- Covers the front shoulder of a robot's base on the right, seen from the front; 20 a year.
- Datum (mm): x from centreline, y rearward, z above floor.
- Joins the flat top of a bent front skirt from below; that top's underside is at z 362, from y −328 to −156, out to x 262.
- Meets the rear skirt at y 10. A 10 mm peg there, 7 long, points forward at (225, 320) in x, z.
- Stands on the chassis, z 120, behind the bumper. A gusset's outer face at x 234 has an M5 thread at y −254, z 135; M6 screw heads, Ø10, stand on the same face from y −238 back.
- A corner cover, fitted later, hinges on a 6 mm pin at x 252, y −330, with an 8 mm tongue at z 262 to 270.
- Keep clear: frame post out to x 180; wheel guard up to z 230 from y −54 back.
- Load: hands and light knocks.

The piece joins a sloping shoulder, a standing cheek, a screw web and hinge lugs. At 20 a year I print it in one from PETG, top face down on the bed, and paint it.

The shoulder is an open shell with 4 mm walls. Its flat top, x 190 to 256, is the bonding face as far back as y −156, where the front skirt ends, and stays 10 mm off the post. Its lower edge at z 280 leaves 50 mm above the wheel guard. A shallow recess, about 5 mm deep, runs along the slope and out at the lower edge and the rear joint.

At the front an L-shaped cheek, also 4 mm thick but only 2.2 mm at its bevelled corner, reaches down to the chassis and ends in a 6 mm foot. Beside it a 6 mm web lies against the gusset and takes the M5 screw. The web stops at y −246, 3 mm short of the nearest M6 head.

The peg's hole is 0.8 mm larger than the peg, so the halves line up without binding. Two 6 mm lugs leave an 8.6 mm gap, z 261.7 to 270.3, for the 8 mm hinge tongue, so it has 0.3 mm on each side. The 6 mm pin has 6.3 mm holes. With a gap of 8 mm and holes of 6 mm the hinge would have no play and would jam once painted. Printed holes come out tight and paint narrows them further, so I run a 6.3 mm drill through both lugs after painting.

CAD program (build123d, mm):

```python
"""Right front skirt. With the cheek that stands on the chassis, its web to the bumper's gusset, and the two lugs for the corner cover's hinge."""

import math
from types import SimpleNamespace as Sizes
from build123d import *

PITCH = {2.5: 0.45, 3: 0.5, 4: 0.7, 5: 0.8, 6: 1.0, 8: 1.25}
CLEAR = {2.5: 2.9, 3: 3.4, 4: 4.5, 5: 5.5, 6: 6.6, 8: 9.0}
UP = (Align.CENTER, Align.CENTER, Align.MIN)
CHASSIS_TOP = 120
SKIRT_WALL = 4
SKIRT_JOINT = 10
SKIRT_PEG = (225, 320)
SKIRT_PEG_D = 10
SKIRT_SIDE = [(190, 362), (256, 362), (283, 292), (283, 280)]  # a side skirt's outer line: x, z
BUMPER_BRACKET_X = 228


def sin(degrees):
    return math.sin(math.radians(degrees))


def cos(degrees):
    return math.cos(math.radians(degrees))


def tan(degrees):
    return math.tan(math.radians(degrees))


def facing(at, way):
    """The place at a point whose z looks the given way."""
    return Plane(origin=at, z_dir=way).location


def rod(d, z0, z1, places=((0, 0),), mode=Mode.ADD):
    with Locations(*[(x, y, min(z0, z1)) for x, y in places]):
        Cylinder(d / 2, abs(z1 - z0), align=UP, mode=mode)


def bore(d, z0, z1, places=((0, 0),)):
    rod(d, z0, z1, places, Mode.SUBTRACT)


def block(xs, ys, zs, mode=Mode.ADD):
    with Locations((sum(xs) / 2, sum(ys) / 2, sum(zs) / 2)):
        Box(abs(xs[1] - xs[0]), abs(ys[1] - ys[0]), abs(zs[1] - zs[0]), mode=mode)


def hole(at, along, d, depth, tap=0, sink=0, fine=0):
    """A drilled hole, from a point along a direction; tap: the depth of its thread; sink: its countersink's diameter; fine: its pitch, if that is not coarse."""
    return Sizes(at=Vector(at), along=Vector(along).normalized(), d=d, depth=depth, tap=tap, sink=sink, fine=fine)


def drill(holes):
    """Cuts the holes; a thread stands at its major diameter, with the core drill's end below it."""
    cutters = []
    for h in holes:
        r = (h.d - PITCH[h.d]) / 2 if h.tap and h.tap < h.depth else h.d / 2
        steps = [(h.d / 2, h.tap), (r, h.tap)] if r < h.d / 2 else []
        mouth = [(0, -1), (h.sink / 2, -1), (h.sink / 2, 0), (h.d / 2, (h.sink - h.d) / 2)] if h.sink else [(0, 0), (h.d / 2, 0)]
        section = [*mouth, *steps, (r, h.depth), (0, h.depth + r * tan(31))]
        cutters.append(facing(h.at, h.along) * Solid.revolve(Face(Wire.make_polygon([(x, 0, z) for x, z in section])), 360, Axis.Z))
    for d in sorted({h.d for h in holes}):
        add([c for c, h in zip(cutters, holes) if h.d == d], mode=Mode.SUBTRACT)


def cylinder(r, z0, z1):
    return Solid.make_cylinder(r, z1 - z0, Plane.XY.offset(z0))


CHEEK_SCREW = (-254, 135)
BUMPER_BRACKET_THICK = 12
BUMPER_BLOCK_TOP = 150
CHEEK_WEB = (BUMPER_BRACKET_X + BUMPER_BRACKET_THICK / 2, 6)  # its inner face and thickness
FRONT_SKIRT_X = 240


def side_skirt_body(ys, inset=0):
    (x0, top), (x1, _), (x2, z2), (_, z3) = SKIRT_SIDE
    with BuildPart() as body:
        with BuildSketch(Plane.XZ.offset(-ys[0])):
            Polygon((x0 - inset, z3 - inset), (x2 - inset, z3 - inset), (x2 - inset, z2 - inset / 5), (x1 - inset * 0.7, top - inset), (x0 - inset, top - inset), align=None)
        extrude(amount=ys[0] - ys[1])
        for y in (-40, 150):
            with BuildSketch(Plane((269, y, 327), (0, 1, 0), (cos(21), 0, sin(21))).offset(-5 - inset)), Locations((0, -24)):
                SlotOverall(150 + 2 * inset, 98 + 2 * inset)
            extrude(amount=20, mode=Mode.SUBTRACT)
    return body.part


def skirt_peg(play):
    """It lines the front half of the skirts up with the rear half."""
    r = SKIRT_PEG_D / 2 + play
    return facing((SKIRT_PEG[0], SKIRT_JOINT, SKIRT_PEG[1]), (0, -1, 0)) * (cylinder(r, -1, 5) + Solid.make_cone(r, r - 1.5, 2, Plane.XY.offset(5)))


side = 1

nose_x, (x, y), low = FRONT_SKIRT_X - 4, (SKIRT_SIDE[-1][0], -262), SKIRT_SIDE[-1][1]
with BuildPart() as skirt:
    add(side_skirt_body((-326, SKIRT_JOINT)))
    add(side_skirt_body((-322, SKIRT_JOINT - SKIRT_WALL), SKIRT_WALL), mode=Mode.SUBTRACT)
    with BuildSketch(Plane.XY.offset(low - 1)):
        Polygon((nose_x + 14, -326), (nose_x + 14, -340), (x + 5, -340), (x + 5, y - 8), (x, y), align=None)
    extrude(amount=SKIRT_SIDE[2][1] - low + 1, mode=Mode.SUBTRACT)
    with BuildSketch(Plane.XY.offset(CHASSIS_TOP)):
        Polygon((nose_x + 4, -306), (x - 4, -306), (x, -300), (x, y), (x - 4, y), (x - 4, -302), (nose_x + 4, -302), align=None)
    extrude(amount=SKIRT_SIDE[2][1] - CHASSIS_TOP)
    block((nose_x + 4, x - 2), (-304, -280), (CHASSIS_TOP, CHASSIS_TOP + 6))
    block((nose_x + 6, nose_x + 26), (-330, -304), (255.7, 261.7))  # the lugs leave the hinge's tongue of 8 a play of 0.3 on each side
    block((nose_x + 6, nose_x + 26), (-330, -304), (270.3, 276.3))
    rod(20, 255.7, 261.7, [(nose_x + 16, -330)])
    rod(20, 270.3, 276.3, [(nose_x + 16, -330)])
    bore(6.3, 250, 278, [(nose_x + 16, -330)])  # for a pin of 6; drilled clear after painting
    block((CHEEK_WEB[0], sum(CHEEK_WEB) + 1), (-306, -280), (CHASSIS_TOP, BUMPER_BLOCK_TOP + 20))
    block((CHEEK_WEB[0], sum(CHEEK_WEB)), (-306, CHEEK_SCREW[0] + 8), (CHASSIS_TOP, BUMPER_BLOCK_TOP))
    drill([hole((sum(CHEEK_WEB), *CHEEK_SCREW), (-1, 0, 0), CLEAR[5], CHEEK_WEB[1])])
    add(skirt_peg(0.4), mode=Mode.SUBTRACT)
    if side < 0:
        mirror(about=Plane.YZ, mode=Mode.REPLACE)

result = skirt.part
```
